- A round robot's 3 mm ABS base cover is fixed by screws sunk deep inside it. This part bridges the space between the cover and the frame at each side screw.
- Datum: the robot's upright axis. The cover's inside is a cylinder of 247 mm radius.
- Each screw lies level, parallel to the driving direction and 211 mm to the side. The frame's flat face is 98 mm before or behind the axis.
- The cover has a 10 mm hole on the screw's line. The part comes off with the cover.
- Screw: M4 × 8, button head 7.6 mm, into a threaded frame bar; at least 4 mm of thread must engage. Tightened to about 500 N.
- The screws sit at two heights, 122 and 209 mm above the floor. The places are mirrored left to right and front to back, eight in all.
- 2,400 a year.

The cover curves away steeply here, so the gap to the frame runs from 18 to 42 mm across the part. I make a cup that stands square on the frame and ends in the cover's own curve, which gives the adhesive a full ring to hold.

The screw head sits at the bottom, on a 3 mm floor. Its force goes straight through the floor into the frame and never loads the cover or the bond: 500 N on the 29 mm² under the head is 17 MPa, which ABS bears. Five millimetres of screw remain for the thread.

The cup is symmetric about its level middle plane, so one shape serves all eight places. That makes 2,400 a year of a single piece, enough for a small injection mould. The mould opens toward the curved end, and 0.6° of draft takes the outside from 15 mm down to 14 mm at the seat. The bore is 9 mm at the floor, clear of the head, with walls of 2.5 mm.

The part in build123d (millimetres):

```python
"""Side boss.

The origin lies on the screw's line at the frame's face, not on the robot's axis:
z points along the screw toward the cover, x out to the robot's side, y up.
"""

import math
from functools import cache
from build123d import *

WALL = 3  # formed ABS
FORM_RUN_OUT = 14  # the forms run on past the trim line
BASE_R = 250
BASE_BOTTOM, BASE_EDGE, BASE_TOP = 40, 238, 249
BASE_CHAMFER, BASE_BLEND = 9, 5
BASE_LIP_R, BASE_LIP_RISE = 225, 2
RING_H = 10
RING_T = 5
LOW_RING_Z = 87
GROOVE_DRAFT, GROOVE_R = 0.6, 2
WELL_D = 10
BOSS_D, BOSS_FLOOR, BOSS_DRAFT = 15, 3, 0.6
SIDE_WELL_Y, SIDE_WELL_ZS = 211, (122, 209)
CLEAR = {3: 3.4, 4: 4.5, 5: 5.5, 6: 6.6}
BAR_X = 92
BAR_T = 12
UP = (0, 0, 1)
SIDES = (-1, 1)


def tan(degrees):
    return math.tan(math.radians(degrees))


def facing(at, way, x=None):
    """A place whose z points that way; its x is level unless given."""
    x = x or ((1, 0, 0) if abs(Vector(way).normalized().Z) > 0.99 else Vector(UP).cross(Vector(way)))
    return Plane(origin=at, x_dir=x, z_dir=way).location


SIDE_WELLS = [(s * SIDE_WELL_Y, z) for s in SIDES for z in SIDE_WELL_ZS]


def outline(corners, plane=Plane.XZ):
    """A sketch through corners (u, v), or (u, v, radius) where they are rounded."""
    with BuildSketch(plane) as sketch:
        with BuildLine():
            Polyline([c[:2] for c in corners], close=True)
        make_face()
        for u, v, *radius in corners:
            if radius:
                fillet(sketch.vertices().sort_by_distance((u, v, 0))[0], radius[0])
    return sketch.sketch


@cache
def base_form(wall=0):
    low, high, groove_r = LOW_RING_Z - RING_H / 2, LOW_RING_Z + RING_H / 2, BASE_R - RING_T
    flare, past_axis = 60, -10  # the waste above and below the shell slopes away, to ease the draw
    below, above = BASE_BOTTOM - FORM_RUN_OUT, BASE_TOP + 2 * BASE_LIP_RISE
    with BuildPart() as form:
        with BuildSketch(Plane.XZ):
            add(outline([(past_axis, below - flare), (BASE_R - flare, below - flare), (BASE_R, below, 20),
                         (BASE_R, low - GROOVE_DRAFT), (groove_r, low, GROOVE_R), (groove_r, high, GROOVE_R), (BASE_R, high + GROOVE_DRAFT),
                         (BASE_R, BASE_EDGE, BASE_BLEND), (BASE_R - BASE_CHAMFER, BASE_TOP, BASE_BLEND),
                         (2 * BASE_LIP_R - BASE_R + BASE_CHAMFER, above), (BASE_LIP_R - 1.5 * flare, above + flare), (past_axis, above + flare)], Plane.XY))
            if wall:
                offset(amount=-wall)
            split(bisect_by=Plane.YZ)
        revolve(axis=Axis.Z)
        if wall:
            fillet(form.edges().filter_by(Plane.XY).filter_by(GeomType.CIRCLE).filter_by(lambda e: abs(e.radius - BASE_R + wall) < 0.01)
                   .filter_by_position(Axis.Z, low - RING_H, high + RING_H), GROOVE_R)
    return form.part.rotate(Axis.Z, 90)


def base_seat(x, y, z):
    return facing((x, y, z), (x, 0, 0), (0, y, 0))


SIDE_SEATS = [base_seat(s * (BAR_X + BAR_T / 2), y, z) for s in SIDES for y, z in SIDE_WELLS]
seat = SIDE_SEATS[-1]
room = base_form(WALL)

length = 50
draft = length * tan(BOSS_DRAFT)
with BuildPart() as boss:
    revolve(outline([(CLEAR[4] / 2, 0), (BOSS_D / 2 - draft, 0), (BOSS_D / 2, length), (WELL_D / 2, length),
                     (WELL_D / 2 - draft, BOSS_FLOOR), (CLEAR[4] / 2, BOSS_FLOOR)]), Axis.Z)
    add(seat.inverse() * room, mode=Mode.INTERSECT)

result = boss.part
```
